The datum is the centre of the underside.
- This lid closes the mouth of an ultra-high-vacuum valve body and carries the valve's whole mechanism, which lifts out with it.
- Body flange below: 192 × 68 mm, with M8 threads at x = -87, -42, 12, 60, 87 and y = ±22.5, and 5 mm dowels at (-15, -22.5) and (36, 22.5) that stand about 4 mm into the lid.
- Seal: a copper frame 4 mm wide and 1.5 mm thick, on a line of 185 × 31 mm. The body flange has the same knife edge, facing the lid's, in a groove as deep but open on the inside. The seal needs 100 kN in all.
- Drive base above: at x = 25, seated 17 mm up, with an 83 × 28 mm neck and a 24 mm spigot that reaches the underside. It pulls up with 5.5 kN at worst.
- Lever bracket below: a 25 × 15 mm bar at x = 56, pulled down and sideways with about 4 kN each at worst.
- Baked at 250 °C; 600 a year.

Milled from thicker 316LN plate to 200 × 70 × 12 mm. The screws stand 7 mm outside the seal line, so 50 kN a side bends the plate with about 1,750 Nmm per mm of length. That is some 85 MPa over the groove.

The seal groove has a knife edge sunk 0.4 mm below the face, so handling does not nick it. Once the edges have bitten, the faces still stand apart and all the screw load is on the copper.

Screw heads are sunk 8.7 mm, which leaves 3.3 mm under each, but 2.4 mm where the seal groove passes. With 3.1 mm on average, 10 kN/(π × 13 × 3.1) = 79 MPa in shear. At the 250 °C bake 304 yields at about 130 MPa, or 75 in shear, so under the heads it would be some 5% too weak. The plate is therefore 316LN, which at that heat yields at about 155 MPa, or 90 in shear, some 14% above the load.

A 5 mm pad, 3 mm larger all round than the base's neck, brings the seat to 17 mm and gives weld fillets a footing. A 1.5 mm pocket locates the lever bracket; its round corners stay unwelded and vent the joint. The underside is finished after the base is welded in.

CAD program (FreeCAD, mm):

```python
"""Bonnet."""

import math
import FreeCAD as App
import Part
from FreeCAD import Vector

FLANGE_D = 202.5
AXIS = FLANGE_D / 2
CORNER = 1.5
LAND_L, LAND_B, LAND_R, LAND_W, LAND_H, LAND_SUNK = 185, 31, 4, 0.2, 0.5, 0.4
GASKET_W = 4
GASKET_PLAY = 0.1
BONNET_L = 200
BONNET_W = 70
BONNET_T = 12
BONNET_SCREWS = [(x, y) for y in (-22.5, 22.5) for x in (-87, -42, 12, 60, 87)]
HEAD_D, HEAD_DEPTH, SCREW_HOLE = 14, 8.7, 8.4  # the metal left under the heads needs 316LN at the bake
DOWELS = [(-15, -22.5), (36, 22.5)]
DOWEL_D = 5
DOWEL_DEPTH = 6
STEM_X, PAD_L, PAD_W, PAD_H = 25, 89, 34, 5
BASE_SPIGOT_D = 24
CARRIAGE_T = 8
PIVOT = (56, AXIS + 264)
LINK_T = 3
SIDE_PLAY = 0.5
LINK_Y = CARRIAGE_T / 2 + SIDE_PLAY
FORK_L = 25
FORK_W = 2 * (LINK_Y + LINK_T)
FORK_SUNK = 1.5
FORK_PLAY = 0.1


def rounded_rectangle(length, width, r, centre):
    """A horizontal wire with rounded corners about its centre."""
    x, y = length / 2, width / 2
    k = r * (1 - math.sqrt(0.5))
    edges = [
        Part.LineSegment(Vector(-x + r, -y, 0), Vector(x - r, -y, 0)),
        Part.Arc(Vector(x - r, -y, 0), Vector(x - k, -y + k, 0), Vector(x, -y + r, 0)),
        Part.LineSegment(Vector(x, -y + r, 0), Vector(x, y - r, 0)),
        Part.Arc(Vector(x, y - r, 0), Vector(x - k, y - k, 0), Vector(x - r, y, 0)),
        Part.LineSegment(Vector(x - r, y, 0), Vector(-x + r, y, 0)),
        Part.Arc(Vector(-x + r, y, 0), Vector(-x + k, y - k, 0), Vector(-x, y - r, 0)),
        Part.LineSegment(Vector(-x, y - r, 0), Vector(-x, -y + r, 0)),
        Part.Arc(Vector(-x, -y + r, 0), Vector(-x + k, -y + k, 0), Vector(-x + r, -y, 0)),
    ]
    wire = Part.Wire([e.toShape() for e in edges])
    wire.translate(centre)
    return wire


def blind_hole(d, depth):
    """A drilled hole with its point, up from z = 0."""
    hole = Part.makeCylinder(d / 2, depth)
    point = Part.makeCone(d / 2, 0, d / 2 * math.tan(math.radians(20)), Vector(0, 0, depth))
    return hole.fuse(point)


def land_edge(out, z=0):
    """The line of the bonnet's seal, or a line so far outside it."""
    return rounded_rectangle(LAND_L + 2 * out, LAND_B + 2 * out, LAND_R + out, Vector(0, 0, z))


def gasket_groove():
    """The bonnet gasket's groove, up from z = 0, with a knife edge sunk in it. Each of the two bites 0.15 and the faces stay apart,
    so all the screws' load is on the seal; drawn before they bite"""
    floor = LAND_SUNK + LAND_H
    outer, inner = [
        Part.Face(land_edge(side * (GASKET_W / 2 + GASKET_PLAY))).extrude(Vector(0, 0, floor))
        for side in (1, -1)
    ]
    knife_outer, knife_inner = [
        Part.makeLoft([land_edge(side * (LAND_W / 2 + LAND_H), floor), land_edge(side * LAND_W / 2, LAND_SUNK)], True, True)
        for side in (1, -1)
    ]
    return outer.cut(inner).cut(knife_outer.cut(knife_inner))


bonnet = Part.makeBox(BONNET_L, BONNET_W, BONNET_T, Vector(-BONNET_L / 2, -BONNET_W / 2, 0))
bonnet = bonnet.makeChamfer(CORNER, [e for e in bonnet.Edges if e.BoundBox.ZLength > BONNET_T / 2])

pad = Part.Face(rounded_rectangle(PAD_L, PAD_W, 4, Vector(STEM_X, 0, BONNET_T))).extrude(Vector(0, 0, PAD_H))
bonnet = bonnet.fuse(pad).removeSplitter()
bonnet = bonnet.cut(Part.makeCylinder(BASE_SPIGOT_D / 2, BONNET_T + PAD_H, Vector(STEM_X, 0, 0)))
bonnet = bonnet.cut(gasket_groove())

# locates the fork; the corners stay unwelded and vent the joint
fork_l, fork_w = FORK_L + FORK_PLAY, FORK_W + FORK_PLAY
fork = Part.makeBox(fork_l, fork_w, FORK_SUNK, Vector(PIVOT[0] - fork_l / 2, -fork_w / 2, 0))
fork = fork.multiFuse([
    Part.makeCylinder(CORNER, FORK_SUNK, Vector(PIVOT[0] + x, y, 0))
    for x in (-FORK_L / 2, FORK_L / 2)
    for y in (-FORK_W / 2, FORK_W / 2)
]).removeSplitter()
bonnet = bonnet.cut(fork)

for x, y in BONNET_SCREWS:
    bonnet = bonnet.cut(Part.makeCylinder(SCREW_HOLE / 2, BONNET_T, Vector(x, y, 0)))
    bonnet = bonnet.cut(Part.makeCylinder(HEAD_D / 2, HEAD_DEPTH + PAD_H, Vector(x, y, BONNET_T - HEAD_DEPTH)))

for x, y in DOWELS:
    bonnet = bonnet.cut(blind_hole(DOWEL_D + 0.1, DOWEL_DEPTH).translated(Vector(x, y, 0)))

result = bonnet.removeSplitter()
Part.show(result)
```
